Four 7 mm cables leave the bore of a robot's rotating arm tube through a slot and run on along its outside, under a sheet guard. Behind the slot they twist by up to 300° each way. This part sits just past the slot and must stop the bundle from turning there, so that the twist stays inside the tube. The tube is 88 mm in radius. The guard's inner face lies 114 mm from the tube's axis, and the channel is 70 mm wide inside. Dust and oil mist get in. The cables must go in sideways, since their plugs are already on. One is fitted per robot, 1,500 a year.

One slot, open towards the tube, lets the cables be laid in sideways two by two. It is 13 mm wide, and its floor lies 101 mm from the tube's axis, which leaves 13 mm down to the tube. The square bundle measures 14 mm across its flats and 16.9 mm across its corners, so rubber and tube squeeze it by 1 mm both ways, and it cannot turn. A slot 15 mm wide and 19.5 mm deep would stop it only as one block: the loose cables could shift into a diamond 15 mm wide and 18.5 mm high, and so pass round one another. Only the friction of the squeeze holds each cable by itself, and a single one could still creep. The harness's designer is asked to lead the two pairs of cables 3.5 and 5.5 mm nearer the tube here, so that they lie on it and on each other.

The block is cut from 8 mm NBR sheet on a steel-rule die, as its outline is the same all through. NBR stands the oil mist. The lower edge follows a radius of 87 mm, so the closed guard presses the rubber 1 mm onto the tube. At 40 mm wide, it keeps a 13.5 mm leg on each side of the slot, and 13 mm of rubber joins the legs over the cables. It is glued into the guard and comes away with it.

CAD program (CadQuery, mm):

```python
"""Cable grip. Sits in the guard and holds the four wrist cables, so that their twist stays in the tube"""

import cadquery as cq

THIN_D = 7
GROMMET_THICK = 8
TUBE_R = 88
GUARD_Y = (-116, -85)
GUARD_SHEET = 2

# Two by two, the cables measure 14 each way; rubber and tube squeeze them to 13
cables = (
    cq.Workplane("XY", origin=(-101, 0, 0))
    .box(101, 13, GROMMET_THICK, centered=(False, True, False))
    .edges("|Z")
    .fillet(THIN_D / 2)
)

grip = (
    cq.Workplane("XY", origin=(GUARD_Y[0] + GUARD_SHEET, 0, 0))
    .box(-GUARD_Y[0] - GUARD_SHEET, 40, GROMMET_THICK, centered=(False, True, False))
    .cut(cq.Workplane("XY").circle(TUBE_R - 1).extrude(GROMMET_THICK))
    .cut(cables)
)

result = grip
```
